Between the front cell's pip and the lamp's tip we need a moving contact that carries 0.5 A and makes up for differences between cells.

It slides in the floor of a nylon plug. Datum: that floor's rear face, z = 0, forward positive. The floor is 1.5 mm thick with a 4 mm hole; ahead of it the plug is hollow, at least 9 mm across. The pip, up to 9.5 mm across, rests at z = -3.2 on the lowest cell and up to 2 mm further forward on others. The lamp's tip is at z = 8.

A coil spring, 3.9 mm outside and 3.1 mm inside, stands between contact and lamp tip. Its rear end belongs at z = 2.6 with the lowest cell, where it gives 2.8 N, and it must stay on the contact. The contact must not drop out when the lamp unit is unscrewed. Yearly quantity: 250,000.

A headed pin suits the job. I make it of brass, cold headed from wire and nickel plated, because at 250,000 a year heading wastes almost no metal.

The head is 7 mm across and 1.2 mm thick, a broad target for the pip. With the lowest cell it stands 2 mm behind the plug's floor, and that is the travel for taller pips. The 3.8 mm shank has 0.1 mm a side in the hole.

After the pin is through the floor, a shoulder is spread to 4.8 mm, 0.4 mm a side over the hole. It sits 4.2 mm from the head, so the pin keeps 2.7 mm of free movement and cannot fall out.

The spring stands on this shoulder and grips a 3.2 mm pilot, 0.1 mm over its bore. The pilot's rounded end stays 1.8 mm short of the lamp's tip at full travel, so the cell never pushes solidly on the lamp.

The part in CadQuery (millimetres):

```python
"""Centre contact, forward up. Here z = 0 is the front face of its head, which lies 2 mm behind the brief's datum with the lowest cell."""

import cadquery as cq

STUD_HEAD_D, STUD_HEAD_H, STUD_D, STUD_L, STUD_PILOT_D, STUD_PILOT_L = 7, 1.2, 3.8, 4.2, 3.2, 2
STUD_SET_D, STUD_SET_H = 4.8, 0.4  # its shoulder is spread to keep it in the plug

piece = (
    cq.Workplane("XY", origin=(0, 0, -STUD_HEAD_H))
    .circle(STUD_HEAD_D / 2)
    .extrude(STUD_HEAD_H)
    .faces("<Z").edges().fillet(0.5)
    .faces(">Z").edges().fillet(0.2)
)
piece = piece.faces(">Z").workplane().circle(STUD_D / 2).extrude(STUD_L)

shoulder = (
    piece.faces(">Z").workplane()
    .circle(STUD_SET_D / 2)
    .extrude(STUD_SET_H)
    .faces(">Z").edges().fillet(0.2)
)

result = (
    shoulder.faces(">Z").workplane()
    .circle(STUD_PILOT_D / 2)
    .extrude(STUD_PILOT_L - STUD_SET_H)
    .faces(">Z").edges().fillet(0.4)
)
```
